Each foot of our toy triceratops needs a row of four claws in a darker colour than the foot. There are four feet on each toy, so 400,000 a year, all the same piece.

Measure from the floor and from the foot's flat front face, which is 30.6 mm wide. The wall there is 1.6 mm thick. It has a slot 18.2 mm wide, from 5.3 to 7.1 mm above the floor at its ends and, because of its draft, from 4.8 to 7.6 in the middle, and the foot's two halves close round whatever lies in it from left and right. Inside there is room until 3.9 mm behind the front face, where the front feet's screw boss begins; the rear feet's opening for the tyre begins at 4.0. The sole of a level foot is 3.5 mm off the floor. The rear feet also tip up to 6° toe down as they walk, about an axle 11.5 mm behind the front face and 7 mm up. The claws mustn't touch down before the sole. A child may pull them forwards with 90 N, and they have to stay on.

Because the foot closes round the slot, the claws can be trapped and need neither glue nor screw. A tongue 18 mm wide and 1.7 thick passes through the slot and ends in a flange that rises to 10 mm behind the wall. At 90 N the flange, 1.3 mm thick, bends at about 31 MPa, which ABS stands. Its back is at 3.2 mm, clear of the screw boss and the tyre.

All four claws stand on one bar, so there is one piece to mould and lay in. Each is 7 mm wide. The middle pair reach 13.5 mm forward and the outer pair 11, which follows a rounded toe. The undersides of claws and bar are at 5.3 mm, level with the tongue's. Level with the sole, at 3.5 mm, they would do only while the foot is level: on a rear foot tipped by 6°, the tips of the middle claws would be 0.9 mm off the floor and the sole 2.5, so the claws would touch down first. At 5.3 mm the tips are 2.7 mm off the floor, 0.2 more than the sole. The price is a slit of up to 0.5 mm under the tongue, where the foot's slot shows beneath the claws.

They are hollow from below, because solid claws would sink as they cool. The mould parts flat on the undersides, and the claws narrow upward so that they draw. Claws level with the sole would need a step in the parting under the tongue, and there the backs of the middle claws and the bar would lean the wrong way by up to 0.045 mm. The tongue and its flange narrow upward by 0.6° on each side; with upright walls the flange would drag in the steel.

CAD program (build123d, mm):

```python
"""Claws. Four hollow claws on a bar, upright, with the foot's toe at x = 0."""

import math
from build123d import *

THIN = 1.6  # the foot's wall
DRAFT, SLIGHT = 1, 0.6  # on bar and hollows; on the tongue and its flange
CLAW_TONGUE = (5.3, 7, 10, 9)  # underside, which is the claws' and the bar's too; top, top of its flange, half width
CLAWS = [(-12.6, 11, 14), (-4.2, 13.5, 15.6), (4.2, 13.5, 15.6), (12.6, 11, 14)]  # across, length, height
CLAW_W = 7


def step_along(point, angle, distance):
    return point[0] + distance * math.cos(math.radians(angle)), point[1] + distance * math.sin(math.radians(angle))


def direction(a, b):
    return math.degrees(math.atan2(b[1] - a[1], b[0] - a[0]))


def belt(circles, z=0.0, grow=0.0):
    """The outline that runs anticlockwise round circles (x, y, r); a negative radius is a hollow corner."""
    if len(circles) == 1:
        return Wire.make_circle(circles[0][2] + grow, Plane((*circles[0][:2], z), x_dir=(1, 0.3, 0), z_dir=(0, 0, 1)))
    on = lambda circle, angle: Vector(*step_along(circle, angle, circle[2] + grow), z)
    pairs, edges = list(zip(circles, circles[1:] + circles[:1])), []
    normals = [direction(a, b) - math.degrees(math.acos((a[2] - b[2]) / math.dist(a[:2], b[:2]))) for a, b in pairs]
    for k, (a, b) in enumerate(pairs):
        arc = (normals[k] - normals[k - 1]) % 360 - 360 * (a[2] < 0)
        edges += [Edge.make_three_point_arc(*(on(a, normals[k - 1] + arc * t) for t in (0, 0.5, 1))), Edge.make_line(on(a, normals[k]), on(b, normals[k]))]
    return Wire(edges)


def oblong(x0, x1, y0, y1, r=0.5):
    return [(x0 + r, y0 + r, r), (x1 - r, y0 + r, r), (x1 - r, y1 - r, r), (x0 + r, y1 - r, r)]


def block(circles, z0, z1, grow=0.0, draft=DRAFT, edge=0.0):
    """A drafted extrusion of a belt from z0 to z1, whose far edge may be rounded."""
    if draft:
        solid = Solid.make_loft([belt(circles, z0, grow), belt(circles, z1, grow - abs(z1 - z0) * math.tan(math.radians(draft)))], True)
    else:
        solid = Solid.extrude(Face(belt(circles, z0, grow)), (0, 0, z1 - z0))
    return solid.fillet(edge, solid.faces().sort_by(Axis.Z)[-1 if z1 > z0 else 0].edges()) if edge else solid


def claw_rooms(grow=0.0):
    return [block([(3 - length, y, 0.8), (-3.4, y, 1.7)], CLAW_TONGUE[0] - 1, height - 3.2 + grow, grow) for y, length, height in CLAWS]


low, top, flange, half = CLAW_TONGUE
with BuildPart() as claws:
    for y, length, height in CLAWS:
        levels = [(low, 0, 0), (low + 4, 0.2, 0.1), (height - 3.5, 0.9, 0.25), (height - 1.6, 2.2, 0.45), (height - 0.4, 3.8, 0.8), (height, 5, 1.3)]  # height, setback of the tip, narrowing
        add(Solid.make_loft([belt([(tip - length + 2.2, y, 2.2 - thin * 0.8), (-2 - thin * 0.2, y - CLAW_W / 2 + 1.8, 1.8 - thin * 0.8), (-2 - thin * 0.2, y + CLAW_W / 2 - 1.8, 1.8 - thin * 0.8)], z) for z, tip, thin in levels], True))
    add(block(oblong(-3.5, -0.5, -12, 12, 1), low, 11))
    add(claw_rooms(), mode=Mode.SUBTRACT)
    tongue = block(oblong(-1, THIN + 1.6, -half, half, 0.1), low, flange, draft=SLIGHT)
    add(tongue - block(oblong(-2, THIN + 0.3, -half - 1, half + 1, 0.1), top, flange + 1, draft=-SLIGHT))  # less the room for the foot's wall, in front of the flange

result = claws.part
```
